The rear of a gripper's 20 mm air cylinder needs a closure that can be taken out for new seals, 1,000 a year. Its front face also stops the piston, which arrives at up to 100 mm/s and then presses with 185 N. Measured rearward from that face, an air port's undercut disturbs the bore up to 1.7 mm. The bore is plain from there to 3.4 mm, then flares to a 22 mm seat that begins at 4.4 mm. A retaining ring DIN 472 22 × 1 has its front side at 5.5 mm. The seal is an O-ring 17 × 1.5. Air pushes the closure rearward with 220 N in use and 330 N at proof pressure.

Only 1.7 mm of plain bore is left to seal on, so the O-ring's place comes first. I centre its groove 2.5 mm behind the front face, in the middle of that stretch. The groove is 2 mm wide with a 17.6 mm floor, which squeezes the 1.5 mm cord by 0.3 mm, or 20 %.

The plug is a solid disc 5.5 mm long, turned from 6061-T6 bar and anodised. Its body is 19.9 mm across, and a 21.9 mm flange, 1 mm thick, reaches out under the retaining ring. At proof pressure the flange's shear stress is 330/(π × 19.9 × 1) = 5.3 MPa. It stays 0.1 mm off the seat's step, so it can always reach the ring. A 0.3 mm chamfer leads the front edge into the bore. With the ring out, a little air through the port pushes the plug out. Even 0.1 MPa puts 31 N on it, enough to shoot it out as the O-ring lets go, so the pressure is kept that low and the cylinder's rear is held down on a folded cloth, which catches the plug.

The model, in build123d:

```python
"""Plug. Along z from the face that stops the piston."""

from build123d import *

LEAD_IN = 0.3
SEAT_D = 22
BORE = 20
PLUG_L, PLUG_D = 5.5, BORE - 0.1
FLANGE_T, FLANGE_D = 1, SEAT_D - 0.1
PLUG_LAND = 1.5
PLUG_GROOVE_W = 2
PLUG_GROOVE_D = 17.6

with BuildPart() as plug:
    with BuildSketch(Plane.XZ) as half:
        Polygon((0, 0), (PLUG_D / 2, 0), (PLUG_D / 2, PLUG_L - FLANGE_T), (FLANGE_D / 2, PLUG_L - FLANGE_T),
                (FLANGE_D / 2, PLUG_L), (0, PLUG_L), align=None)
        chamfer(half.vertices().sort_by_distance((PLUG_D / 2, 0))[0], LEAD_IN)
        with Locations((PLUG_GROOVE_D / 2, PLUG_LAND)):
            Rectangle(PLUG_D / 2, PLUG_GROOVE_W, align=Align.MIN, mode=Mode.SUBTRACT)
    revolve(axis=Axis.Z)

result = plug.part
```
